- Closes a mains controller's case and carries its controls.
- Case: 83 × 58 mm outside at the rim, with 2 mm walls. Four screw pillars, 6 mm across, stand at (±34.5, ±20.5) from the centre, each joined to the nearer end wall. They take 2.9 mm countersunk screws.
- Controls, from the same centre: two potentiometers with 7 mm bushes at (±17.5, -7.5), and a switch with a 6 mm bush at (-10, 11). They are soldered to a board below.
- The bushes are 6 mm long and must also hold a 0.8 mm scale plate and a 2 mm nut.
- The lid must insulate and resist flame, and come off for service.
- 500 a year, for several years.

A mains box wants an insulating, flame-retardant lid, so it is moulded in ABS V0. The mould simply opens and shuts.

The bush length limits the thickness. Six millimetres less the nut and scale plate leaves 3.2 mm, and the lid takes 2.5 mm of that.

Four lips, 2 mm deep, drop inside the walls with 0.2 mm of play and centre the lid. They are 56 and 28 mm long, so they stop short of the corner pillars.

The holes for the controls are 0.5 mm larger than their bushes, because three parts soldered to one board never line up exactly. The four screw holes are countersunk to 5.6 mm, so the heads lie flush. One degree of draft on the rim and two on the lips release it from the mould.

The model, in build123d:

```python
"""Lid."""

from build123d import *

CLEAR = {3: 3.4, 4: 4.5, 6: 6.6}  # clearance holes by thread
DRAFT = 1
CASE_L = 83
CASE_W = 58
CASE_R = 1.5
LID_T = 2.5
WALL = 2
PILLARS = [(x, y) for x in (-34.5, 34.5) for y in (-20.5, 20.5)]
LID_SINK = 5.6
LIP_L = 28
LIP_T = 1.4
LIP_H = 2
LIP_PLAY = 0.2
POTS, TOGGLE = [(-17.5, -7.5), (17.5, -7.5)], (-10, 11)  # coarse and fine stroke; power
POT_BUSH = 7
TOGGLE_BUSH = 6
PANEL_PLAY = 0.5


def panel_holes():
    with BuildSketch(mode=Mode.PRIVATE) as holes:
        with Locations(*POTS):
            Circle((POT_BUSH + PANEL_PLAY) / 2)
        with Locations(TOGGLE):
            Circle((TOGGLE_BUSH + PANEL_PLAY) / 2)
    return holes.sketch


inset = 2 * (WALL + LIP_PLAY) + LIP_T
with BuildPart() as lid:
    with BuildSketch():
        RectangleRounded(CASE_L, CASE_W, CASE_R)
    extrude(amount=LID_T, taper=DRAFT)
    with BuildSketch():  # four lips find the case's walls
        with GridLocations(0, CASE_W - inset, 1, 2):
            Rectangle(2 * LIP_L, LIP_T)
        with GridLocations(CASE_L - inset, 0, 2, 1):
            Rectangle(LIP_T, LIP_L)
    extrude(amount=-LIP_H, taper=2 * DRAFT)
    extrude(panel_holes(), LID_T, mode=Mode.SUBTRACT)
    with Locations(*[(*at, LID_T) for at in PILLARS]):
        CounterSinkHole(CLEAR[3] / 2, LID_SINK / 2, counter_sink_angle=90)

result = lid.part
```
